Couplers in two rows of a patch panel are held by plastic latches that lie between the rows. This part gives the latches something to hook into.

Datum: the panel's middle, and depth from its front.

- 24 columns at 17.8 mm pitch. Each has an upper latch centred 3.1 to the right and a lower one 3.1 to the left, both 5 wide.
- A hook and its sloping belly lie between 17 and 27.8 deep. A coupler may have about 0.5 of end play.
- Behind the hook runs a lever. Left free, it would reach the middle plane at 31 deep; it should be held off by 0.5 to 1.
- Fingers press the levers' ends, from 32 to 39 deep.
- The front panel's back is 1.5 deep. A steel plate from 9.5 to 11 deep has slots 2.7 by 1.7 at 0, ±89 and ±178.
- Two steel arms run rearward from that plate across the middle plane, one near each end, with 425.6 between them.
- Each hook may push rearward with 50 N.
- Quantity: 12,000 a year.

Flat 1.5 mm steel on the middle plane holds every lever off by 0.75 mm, so one blank serves both rows. It is DC01, pierced and blanked, then welded to the slotted plate and nickel plated.

One seat per column, 11.7 wide, takes the upper and the lower hook side by side with 0.25 of play. It starts at 16 deep, ahead of the hooks' bellies, and ends at 28.3, which gives the 0.5 of end play.

Five tabs pass through the slots and butt on the front panel's back. The distance from that stop to the seats' rear edges thus lies within one flat piece, and the weld does not affect it.

The strip behind a seat is 2.7 deep and takes both hooks, each 3.1 from its middle. As a simple beam under 2 × 50 N it sees 50 × (11.7 / 2 − 3.1) = 138 N·mm, or 75 MPa, where DC01 yields at 140 or more. The rail ends at 31, so the levers' ends stay free for a finger.

The part in CadQuery (millimetres):

```python
"""Retaining rail. Holds the latches. Its tabs pass through the retaining plate and butt on the faceplate, which sets their end play."""

import cadquery as cq

SHEET = 1.5
FLANGE_D = 11
COLUMNS, PITCH = 24, 17.8
SLOT_R = 0.4
RAIL_W, RAIL_D, SEAT_FRONT = 425, 31, 16
RAIL_TABS = 5
RAIL_TAB_W = 2.5
LATCH_X = 3.1
LATCH_W = 5
SIDE_PLAY = 0.25
HOOK_Y = 27.8
END_PLAY = 0.5
SEAT_W = LATCH_W + 2 * (LATCH_X + SIDE_PLAY)
SEAT_REAR = HOOK_Y + END_PLAY


def band_plane(low, high):
    """A workplane centred between two depths."""
    return cq.Workplane("XY", origin=(0, (low + high) / 2, 0))


tabs = (
    band_plane(SHEET, FLANGE_D)
    .rarray(RAIL_TABS * PITCH, 1, RAIL_TABS, 1)
    .rect(RAIL_TAB_W, FLANGE_D - SHEET)
    .extrude(SHEET / 2, both=True)
)

seats = (
    band_plane(SEAT_FRONT, SEAT_REAR)
    .rarray(PITCH, 1, COLUMNS, 1)
    .rect(SEAT_W, SEAT_REAR - SEAT_FRONT)
    .extrude(SHEET / 2, both=True)
    .edges("|Z")
    .fillet(SLOT_R)
)

rail = (
    band_plane(FLANGE_D, RAIL_D)
    .rect(RAIL_W, RAIL_D - FLANGE_D)
    .extrude(SHEET / 2, both=True)
    .edges("|Z and >Y")
    .fillet(SHEET)
    .union(tabs)
    .cut(seats)
)

result = rail
```
